Three flat gears hang under a toy robot's floor and need closing in and holding from below. Datum: the main gear's vertical axis, floor underside z = 0. The main gear, 20.7 mm across, turns on that axis at about 208 rpm; its 10.4 mm journal passes down through the cover from z = −8.65 to −10.2, and with the motor stalled up to 27 N pushes sideways on its pinion below, at about z = −13.5. The 2 mm spindle of the robot's rotor runs in this gear's bore and stands on its bottom, so it steadies the gear from above and the rotor's weight comes down on the cover. Two gears of 18.7 mm turn on fixed 2 mm pins at (±6.25, −10.8), whose lower ends are at z = −9.7. All three reach down to z = −8.65 and, after 0.05 mm of play, rest on the cover. Screw bosses for 2.3 mm screws end at z = −8.7, at (±12.7, 7.4) and (0, 14.7). Battery boxes stand on both sides at x = ±16.5. Oil is applied once, by the child who builds it. 50,000 a year.

The cover is also a bearing plate, so it locates all three axes in one moulding. The journal runs in a 10.6 mm hole through the 1.5 mm floor. The pins' lower ends sit in 2.05 mm sockets 1.1 mm deep, each backed by a small boss that leaves 1 mm of plastic below. With their ends held, the pins don't bend away from the mesh.

The form is a cup of three round lobes that follow the gears with about 0.5 mm of room. The outer gears reach x = ±15.6 and the battery boxes start at 16.5, which leaves no space for a wall. The cup is therefore open there, and the boxes close it but for a slot about 2.3 mm wide at each end of the opening. That keeps fingers out, but not hair or fluff.

Three tabs with 2.5 mm holes take the screws. It is ABS, injection moulded and parted at its underside. All holes run along the draw, so a simple two-part mould makes it.

The part in OpenSCAD (millimetres):

```openscad
// Gear cover. A cup of three lobes; where it is open at the sides, the battery
// boxes stand in for its wall. z = 0 is the top of its own floor, 8.7 below the
// underside of the robot's.

$fn = 96;
eps = 0.01;

WALL = 1.5;
DRAFT = 0.7;
CORNER_R = WALL / 2;
PLAY = 0.2;
CLEAR_D = 2.5;
BOSS_D = 4.8;
ROD_D = 2;
BOX_X = [16.5, 35.1];
BOX_Y = 28.8;
MODULE = 0.5;
SHIFT = 0.3;
SPINDLE_TEETH = 14;
GREEN = [36, 14];
YELLOW = [36, 10];
PINK = [40, 10];
CENTRES = MODULE * (SPINDLE_TEETH + GREEN[0]) / 2;
GREEN_AT = [CENTRES / 2, -CENTRES * sin(60)];
YELLOW_AT = [-GREEN_AT[0], GREEN_AT[1]];
JOURNAL_D = 10.4;
COVER_Z = -8.7;
COVER_SCREWS = [[12.7, 7.4], [-12.7, 7.4], [0, 14.7]];
SHORT_ROD_Z = -9.7;

// Pinions are shifted out and wheels in, so that ten teeth run without undercut.
function tip_r(count) = MODULE * (count / 2 + 1 + (count > 20 ? -SHIFT : 0.2));

lobes = [[[0, 0], PINK[0]], [GREEN_AT, GREEN[0]], [YELLOW_AT, YELLOW[0]]];
depth = -COVER_Z - 0.05;
rods = [GREEN_AT, YELLOW_AT];
open_x = BOX_X[0] - 2.2;

// Round bosses, from span[0] up to span[1]; they narrow by the draft on the way.
module boss(spots, d, span, draft = 0) {
    h = span[1] - span[0];
    for (at = spots)
        translate([at[0], at[1], span[0]])
            cylinder(h = h, r1 = d / 2, r2 = d / 2 - h * tan(draft));
}

// Round holes down from z = 0, with a lead-in at the mouth.
module socket(spots, d, bottom) {
    lead = 0.3;
    mouth_r = (d + 0.34) / 2;
    boss(spots, d, [bottom, eps]);
    for (at = spots)
        translate([at[0], at[1], -lead])
            cylinder(h = lead + eps,
                     r1 = mouth_r - lead * tan(30),
                     r2 = mouth_r + eps * tan(30));
}

// The room for one gear: r at the rim, narrower at the floor, with a rounded corner.
module cavity(r) {
    floor_r = r - depth * tan(DRAFT);
    arc_x = floor_r + CORNER_R * tan(DRAFT) - CORNER_R / cos(DRAFT);
    steps = 16;
    rotate_extrude()
        polygon(concat(
            [[0, 0]],
            [for (i = [0 : steps])
                let (a = -90 + (90 - DRAFT) * i / steps)
                [arc_x + CORNER_R * cos(a), CORNER_R + CORNER_R * sin(a)]],
            [[r + eps * tan(DRAFT), depth + eps], [0, depth + eps]]
        ));
}

// A rectangular pocket up from z = 0, wider towards the rim.
module pocket(xs, ys) {
    size = [xs[1] - xs[0], ys[1] - ys[0]];
    h = depth + eps;
    grow = 2 * h * tan(DRAFT);
    translate([(xs[0] + xs[1]) / 2, (ys[0] + ys[1]) / 2, 0])
        linear_extrude(height = h,
                       scale = [(size[0] + grow) / size[0], (size[1] + grow) / size[1]])
            square(size, center = true);
}

module cup() {
    half_x = BOX_X[0] - 0.3;
    intersection() {
        difference() {
            for (lobe = lobes)
                boss([lobe[0]], 2 * tip_r(lobe[1]) + 3.3, [-WALL, depth], DRAFT);
            for (lobe = lobes)
                translate(lobe[0])
                    cavity(tip_r(lobe[1]) + 0.5);
            for (side = [0, 1])
                mirror([side, 0, 0])
                    pocket([open_x, BOX_X[1]], [-25, 0]);
        }
        translate([-half_x, -BOX_Y, -WALL - 1])
            cube([2 * half_x, 2 * BOX_Y, depth + WALL + 2]);
    }
}

difference() {
    union() {
        cup();
        boss(COVER_SCREWS, 6, [-WALL, 0]);
        boss(COVER_SCREWS * 0.85, 6, [-WALL, 0]);
        boss(rods, BOSS_D, [-WALL - 0.6, -WALL + 0.2]);
    }
    boss(COVER_SCREWS, CLEAR_D, [-WALL - eps, eps]);
    socket(rods, ROD_D + 0.05, SHORT_ROD_Z - COVER_Z - 0.1);
    socket([[0, 0]], JOURNAL_D + PLAY, -WALL - eps);
}
```
